- Suction cup for a robot gripper that lifts panels and cartons; each gripper has two, so 2,000 a year are needed.
- Must hold 125 N on a smooth part at 850 mbar of vacuum, and give about 10 mm to meet uneven or tilted surfaces.
- Datum: the lip's plane, z = 0, in mm.
- Nipple above: a neck of 14 diameter from z = 28 to 33, between a hexagon of 24 across flats and an 18.5 bead. The cup is pulled over the bead by hand and must not roll off.
- Stiff pierced disc, 41 diameter and 2 thick, centred at z = 4: it snaps into the cup and keeps the lip from sliding inward.
- Cups stand as close as 110, centre to centre.
- Indoors, 0 to 50 °C.

At 850 mbar, 125 N needs a sealing circle of √(4 × 125 / (π × 0.085)) = 43.3 mm. The free lip is 47 mm wide and tapers up to a 45 mm foot. Pressed flat, it should seal near that foot, which gives 135 N.

The foot has 2 mm of wall round the disc and small beads above and below, so the disc snaps in and holds the foot open.

Two folds, as wide as the lip, supply the give. Their wall is 1.5 mm, with rounded bends so that they can close and tilt. The 10 mm stroke is to be tested.

The collar is 5 mm high and 24 mm across, with a 13.4 mm hole that grips the 14 mm neck. Soft rubber would roll off the bead under load, so the cup is moulded from TPE of 70 Shore A. Two slides form the folds outside, and air blows the cup off its core.

CAD program (CadQuery, mm):

```python
"""Bellows cup. Two folds, then a foot that the insert holds open, and a short tapered lip."""

import cadquery as cq

CUP_H = 37
NIPPLE_HEX = 4
NIPPLE_NECK = (14, 5)
Z_COLLAR = CUP_H - NIPPLE_HEX
CUP_D = 47
CUP_WAIST_D = 33
CUP_WALL = 1.5
CUP_BEND = 1.4
CUP_COLLAR_D = 24
CUP_FOLDS, CUP_WAISTS = (24, 14), (19, 9.5)  # heights
LIP_LAND, FOOT_WALL, FOOT_BEAD = 0.6, 2, 0.8
INSERT_D = 41
INSERT_T = 2
INSERT_Z = 4

root, half = Z_COLLAR - NIPPLE_NECK[1], CUP_WALL / 2
fold, waist = CUP_D / 2 + 0.8, CUP_WAIST_D / 2 - 0.9  # corners of the wall's middle line, before they are rounded
rim, foot, low, high = INSERT_D / 2, INSERT_D / 2 + FOOT_WALL, INSERT_Z - INSERT_T / 2, INSERT_Z + INSERT_T / 2

middle = cq.Wire.makePolygon(
    [
        cq.Vector(r, 0, z)
        for r, z in [
            (CUP_COLLAR_D / 2 - 1, root + half),
            (CUP_COLLAR_D / 2 + 1.5, root + half),
            (fold + 0.2, CUP_FOLDS[0]),
            (waist, CUP_WAISTS[0]),
            (fold, CUP_FOLDS[1]),
            (waist, CUP_WAISTS[1]),
            (foot - 1.2, high + 1),
        ]
    ]
).fillet(CUP_BEND)
bellows = (
    cq.Workplane("XZ")
    .newObject(middle.offset2D(half))
    .toPending()
    .revolve(360, (0, 0, 0), (0, 1, 0))
)

collar = (
    cq.Workplane("XZ")
    .polyline(
        [
            (NIPPLE_NECK[0] / 2 - 0.3, root),
            (CUP_COLLAR_D / 2, root),
            (CUP_COLLAR_D / 2, Z_COLLAR),
            (NIPPLE_NECK[0] / 2 - 0.3, Z_COLLAR),
        ]
    )
    .close()
    .revolve(360, (0, 0, 0), (0, 1, 0))
)

lip = (
    cq.Workplane("XZ")
    .polyline(
        [
            (CUP_D / 2 - LIP_LAND, 0),
            (CUP_D / 2, 0),
            (CUP_D / 2, LIP_LAND),
            (foot, low),
            (foot, high + 1.2),
            (rim - FOOT_BEAD, high + 2.6),
            (rim - FOOT_BEAD, high),
            (rim - 0.1, high),
            (rim - 0.1, low),
            (rim - FOOT_BEAD, low),
            (rim - FOOT_BEAD, low - 0.5),
        ]
    )
    .close()
    .revolve(360, (0, 0, 0), (0, 1, 0))
)

result = bellows.union(collar).union(lip)
```
